This plate carries four small motors and the lower ends of four drive screws in a prosthetic hand. Datum: the screws' line is x = 0, the hand's middle y = 0.

- Screws at y = ±6.5 and ±19.5, in bushes of 4.5 mm outside.
- Motors on top at x = -8.25, same y: 12 mm bodies, 6 mm centring bosses 1 mm long, two M1.6 threads each at ±4.75 mm along y.
- Six guide rods on top at x = 0, y = ±1.9, ±13 and ±24.1, with 1.5 mm spigots 2 mm long.
- Four posts below at x = ±5.2, y = ±13, tapped M2.

Each screw pairs with its motor through module 0.3 gears, so their centres matter. Thrust bearings, 8 mm across, push up from below: 89 N at y = 19.5, 44 N at y = -6.5 and -19.5. The top must stay clear of screw heads, since nuts and springs work there. 150 a year.

Gear centres decide the process. The outline is laser-cut from 2 mm aluminium 6061-T6, then motor and bush seats are reamed in one jig, which sets all four 8.25 mm distances together.

The 89 N acts 6.5 mm outside the line of posts: 579 N·mm. Across that line, less its holes, about 11.5 mm of width is left, so the stress is 75 MPa. In 1 mm sheet it would be 300 MPa, above the alloy's yield.

The plate runs from x = -14.55 to 8 and to y = ±26.1. That backs the motors' whole faces and leaves 2 mm beyond the outer rods' centres. Corners are rounded to 6.5 mm.

Screws into the posts are countersunk in the top face. The rods' holes are countersunk below, 2 mm across, so that their ends can be riveted flush: the thrust bearings seat on this face and overlap the countersinks at y = -1.9 and ±24.1 by 0.4 mm.

CAD program (build123d, mm):

```python
"""Gear plate. Its underside is z = 0; the screws' line, the brief's x = 0, lies at x = 2.25 here."""

from build123d import *

DRIVE_PITCH = 13
DRIVES_Y = [DRIVE_PITCH * (k - 1.5) for k in range(4)]  # index, middle, thumb, ring and little
MODULE = 0.3
PINION_TEETH = 14
WHEEL_TEETH = 41
MOTOR_X = -6
SCREW_X = MOTOR_X + MODULE * (PINION_TEETH + WHEEL_TEETH) / 2
MOTOR_PCD = 9.5
MOTOR_BOSS = 6
GEAR_Z = (110.5, 112.5)
ROD_NEAR = 4.6
ROD_SPIGOT = 1.5
RIVET_D = 2
RODS_Y = sorted(s * (DRIVE_PITCH + k * (DRIVE_PITCH / 2 + ROD_NEAR)) for s in (-1, 1) for k in (-1, 0, 1))
JOURNAL_BUSH_D = 4.5
SPACER_HOLE = 2.1
SPACER_SINK = 4.5
SPACERS = [(SCREW_X + dx, s * DRIVE_PITCH) for dx in (-5.2, 5.2) for s in (-1, 1)]
Z = Vector(0, 0, 1)
CUT = Mode.SUBTRACT


def facing(at, z_dir):
    return Plane(at, z_dir=z_dir).location


def outline(points, plane=Plane.XY):
    """A closed sketch through corners (u, v), or (u, v, radius) where one is rounded."""
    face = Face(Wire.make_polygon([p[:2] for p in points]))
    for u, v, r in (p for p in points if len(p) == 3):
        face = face.fillet_2d(r, [face.vertices().sort_by_distance((u, v, 0))[0]])
    return plane * face


def turned(points):
    """A half section in radius and z."""
    return outline(points, Plane.XZ)


def lathed(points, angle=360):
    return Solid.revolve(turned(points), angle, Axis.Z)


def spacer_hole():
    """For an ISO 10642 M2 screw."""
    return lathed([(0, 0), (SPACER_SINK / 2, 0), (SPACER_HOLE / 2, (SPACER_HOLE - SPACER_SINK) / 2), (SPACER_HOLE / 2, -3), (0, -3)])


def rivet_hole():
    return lathed([(0, 0), (RIVET_D / 2, 0), (ROD_SPIGOT / 2, -RIVET_H), (ROD_SPIGOT / 2, -3), (0, -3)])


LEAD_SCREWS, RODS = ([(SCREW_X, y) for y in row] for row in (DRIVES_Y, RODS_Y))
RIVET_H = (RIVET_D - ROD_SPIGOT) / 2
MOTOR_SCREWS = [(MOTOR_X, y + s * MOTOR_PCD / 2) for y in DRIVES_Y for s in (-1, 1)]
PLATE_HALF = RODS_Y[-1] + 2

with BuildPart() as plate:
    with BuildSketch():
        add(outline([(MOTOR_X - 6.3, -PLATE_HALF, 6.5), (SCREW_X + 8, -PLATE_HALF, 6.5), (SCREW_X + 8, PLATE_HALF, 6.5), (MOTOR_X - 6.3, PLATE_HALF, 6.5)]))
        for places, d in (([(MOTOR_X, y) for y in DRIVES_Y], MOTOR_BOSS), (LEAD_SCREWS, JOURNAL_BUSH_D), (MOTOR_SCREWS, 1.7)):
            with Locations(*places):
                Circle(d / 2, mode=CUT)
    extrude(amount=GEAR_Z[1] - GEAR_Z[0])
    add([Pos(*at, GEAR_Z[1] - GEAR_Z[0]) * spacer_hole() for at in SPACERS], mode=CUT)
    add([facing((*at, 0), -Z) * rivet_hole() for at in RODS], mode=CUT)

result = plate.part
```
